Inside a keyless drill chuck, this part carries three jaws round with the sleeve and leads them in and out. Distances run rearward from the sleeve's nose.

- Sleeve: 15.2 mouth with six grooves, 2.5 wide and 21 across, 30 degrees either side of each jaw; cone at 20 degrees a side from 15.2 at 0.5; 28 bore from 30.7.
- Jaws, 120 degrees apart: 22 long, with their tips 6.6 ahead of the nose when shut; web 3.94 thick, flange 5.4 wide and 1.7 deep along a back that follows the cone. They travel 14.7 axially, go in radially, and must be led outward on opening.
- Pressure screw: head 19 x 9, its front tapering at 20 degrees to 17. The face moves from 10.9 to 25.6; the screw enters from the rear.
- Body: 18 boss from 34.6, shoulder at 40.1. The sleeve can carry the guide back 0.5.

Shanks up to 10 mm pass through. Torque is 10 Nm, greased. Quantity: 6,000 a year.

Three long slots leave three fingers that a quench would spread. I therefore turn the guide from heat-treated 42CrMo4, mill it, nitride it and grind cone, barrel and slot flanks.

The 27.94 mm barrel centres it in the sleeve. Six ridges, 2.3 mm wide, take the torque: 10 Nm / (6 x 9 mm) is under 200 N each. Their square sides don't push the fingers inward.

The slots are 4 mm wide, 0.06 over the web, and step out to 5.6 mm under the flange. The sloping step leads the jaw outward when it is pulled back. Each slot ends in the arc of a 40 mm cutter, 7 to 9 mm short of the rear, so a closed ring ties the fingers together.

The chamber is 19.5 mm for the screw's head and narrows at 20 degrees to 16.8. That keeps 0.84 mm of wall under the steps. A 10.5 mm passage clears the shank, and 0.6 mm stays free at the body's shoulder.

CAD program (FreeCAD, mm):

```python
"""Jaw guide: z runs rearward from its tip, 0.2 behind the sleeve's nose.

SCREW_Z, BODY_Z and GUIDE_Z count from the shut jaws' tips, 6.6 ahead of the nose.
"""

from math import asin, cos, degrees, radians, sin, tan
import FreeCAD as App
import Part
from FreeCAD import Vector

JAW_OUT = 6.6
JAWS = 3
SLOPE = 20
SIN, COS, TAN = (f(radians(SLOPE)) for f in (sin, cos, tan))
STROKE = 14.7  # for shanks from 0.3 to 10: the jaws open to 10.9, or 10.1 with all play against them
BORE_D = 28  # the sleeve's bore
END_FLOAT = 0.5  # with the jaws loose, the sleeve can carry the guide back this far
EDGE = 0.3
TIP_R = 5
FLANGE_W = 5.4
FLANGE_T = 1.7
SLOT_W = 4
JAW_L = 22
BACK = App.Placement(Vector(TIP_R, 0, 0), App.Rotation(Vector(0, 1, 0), SLOPE))  # z runs up the jaw's back
HEAD_D = 19
HEAD_H = 9
LIP_H = 2
TEE_H = 2.5
SCREW_Z = JAW_L - TEE_H - LIP_H
MOUTH_D = 15.2  # the cone backs the jaws to half a millimetre from the nose
KEYS, KEY_W, KEY_D, KEY_ROOT_R, KEY_CORNER_R = 6, 2.5, 21, 1.6, 0.5  # square-sided grooves in the mouth
BODY_Z = SCREW_Z + HEAD_H + STROKE
BOSS_L = 5.5
GUIDE_Z, GUIDE_FLOAT = JAW_OUT + 0.2, END_FLOAT + 0.1
GUIDE_L = BODY_Z + BOSS_L - GUIDE_FLOAT - GUIDE_Z
GUIDE_D, CONE_PLAY = BORE_D - 0.06, 0.02
PASSAGE_D, CHAMBER_D, CHAMBER_Z, CHAMBER_R = 10.5, HEAD_D + 0.5, SCREW_Z - GUIDE_Z - 1, 1.5
FLOOR_D = 16.8  # the chamber narrows with the cone, and leaves a wall under the slots' steps
KEY_L, KEY_PLAY, KEY_LEAD = 7, 0.1, 0.8  # six ridges at the tip, their play a side and their lead-in
STEP_W, STEP_DEPTH = FLANGE_W + 0.2, FLANGE_T + 0.1
SAW_D, SAW_X, SAW_Z = 40, 19.5, 13  # the slots end in the arc of their cutter, 7 to 9 short of the back

ORIGIN, Z_AXIS = Vector(0, 0, 0), Vector(0, 0, 1)


def cone_z(d):
    """Height over the jaws' tips at which the sleeve's inner cone is d across."""
    return (d / 2 - TIP_R) / TAN


GUIDE_CONE = [(TIP_R + (GUIDE_Z + KEY_L) * TAN - CONE_PLAY, KEY_L),
              (GUIDE_D / 2, cone_z(GUIDE_D + 2 * CONE_PLAY) - GUIDE_Z)]
GUIDE_TIP = [(GUIDE_CONE[0][0] - KEY_LEAD, 0), (GUIDE_CONE[0][0], KEY_LEAD)]
CHAMBER_TAPER = [(CHAMBER_D / 2, CHAMBER_Z + cone_z(CHAMBER_D) - cone_z(FLOOR_D)), (FLOOR_D / 2, CHAMBER_Z)]


def key_outline(play):
    """The mouth and its grooves, one on each side of every jaw, less play all round."""
    mouth_r, end_x, side_y = MOUTH_D / 2 - play, KEY_D / 2 - play, KEY_W / 2 - play
    root_r, corner_r = KEY_ROOT_R + play, KEY_CORNER_R - play
    root_y = side_y + root_r
    root_angle = asin(root_y / (mouth_r + root_r))
    root_x = (mouth_r + root_r) * cos(root_angle)
    root_angle = degrees(root_angle)
    corner_x, corner_y = end_x - corner_r, side_y - corner_r
    key = [
        Part.makeCircle(root_r, Vector(root_x, -root_y, 0), Z_AXIS, 90, 180 - root_angle),
        Part.makeLine(Vector(root_x, -side_y, 0), Vector(corner_x, -side_y, 0)),
        Part.makeCircle(corner_r, Vector(corner_x, -corner_y, 0), Z_AXIS, 270, 360),
        Part.makeLine(Vector(end_x, -corner_y, 0), Vector(end_x, corner_y, 0)),
        Part.makeCircle(corner_r, Vector(corner_x, corner_y, 0), Z_AXIS, 0, 90),
        Part.makeLine(Vector(corner_x, side_y, 0), Vector(root_x, side_y, 0)),
        Part.makeCircle(root_r, Vector(root_x, root_y, 0), Z_AXIS, 180 + root_angle, 270),
        Part.makeCircle(mouth_r, ORIGIN, Z_AXIS, root_angle, 360 / KEYS - root_angle),
    ]
    edges = [e.rotated(ORIGIN, Z_AXIS, (i + 0.5) * 360 / KEYS) for i in range(KEYS) for e in key]
    return Part.Face(Part.Wire(Part.sortEdges(edges)[0]))


# for the jaw's web
x0, x1, y = SAW_X - SAW_D / 2, SAW_X + SAW_D / 2, -SLOT_W / 2
sides = Part.makePolygon([Vector(x1, y, SAW_Z), Vector(x1, y, -SAW_Z), Vector(x0, y, -SAW_Z), Vector(x0, y, SAW_Z)])
arc = Part.Arc(Vector(x0, y, SAW_Z), Vector(SAW_X, y, SAW_Z + SAW_D / 2), Vector(x1, y, SAW_Z))
web = Part.Face(Part.Wire(sides.Edges + [arc.toShape()])).extrude(Vector(0, SLOT_W, 0))
# steps under the jaw's flange
steps = Part.makeBox(2 * STEP_DEPTH, STEP_W, 2 * BODY_Z, Vector(-STEP_DEPTH, -STEP_W / 2, -BODY_Z))
steps = steps.transformed(BACK.toMatrix()).translated(Vector(0, 0, -GUIDE_Z))
slot = web.fuse(steps).removeSplitter()

# the chamber's floor is rounded into its taper
half_turn = radians((90 + SLOPE) / 2)
setback = CHAMBER_R / tan(half_turn)
floor_x, floor_z = CHAMBER_TAPER[-1]
round_start = (floor_x + setback * SIN, floor_z + setback * COS)
round_mid = (floor_x - setback + CHAMBER_R * cos(half_turn), floor_z + CHAMBER_R - CHAMBER_R * sin(half_turn))
round_end = (floor_x - setback, floor_z)
points = [round_end, (PASSAGE_D / 2, CHAMBER_Z), (PASSAGE_D / 2, EDGE), (PASSAGE_D / 2 + EDGE, 0),
          *GUIDE_TIP, *GUIDE_CONE, (GUIDE_D / 2, GUIDE_L - EDGE), (GUIDE_D / 2 - EDGE, GUIDE_L),
          (CHAMBER_D / 2, GUIDE_L), CHAMBER_TAPER[0], round_start]
wall = Part.makePolygon([Vector(x, 0, z) for x, z in points])
arc = Part.Arc(*(Vector(x, 0, z) for x, z in (round_start, round_mid, round_end)))
guide = Part.Face(Part.Wire(wall.Edges + [arc.toShape()])).revolve(ORIGIN, Z_AXIS, 360)

# spigot with six ridges
ridges = key_outline(KEY_PLAY).extrude(Vector(0, 0, KEY_L))
guide = guide.cut(Part.makeCylinder(GUIDE_D / 2, KEY_L).cut(ridges))

for i in range(JAWS):
    guide = guide.cut(slot.rotated(ORIGIN, Z_AXIS, i * 360 / JAWS))

result = guide.removeSplitter()
Part.show(result)
```
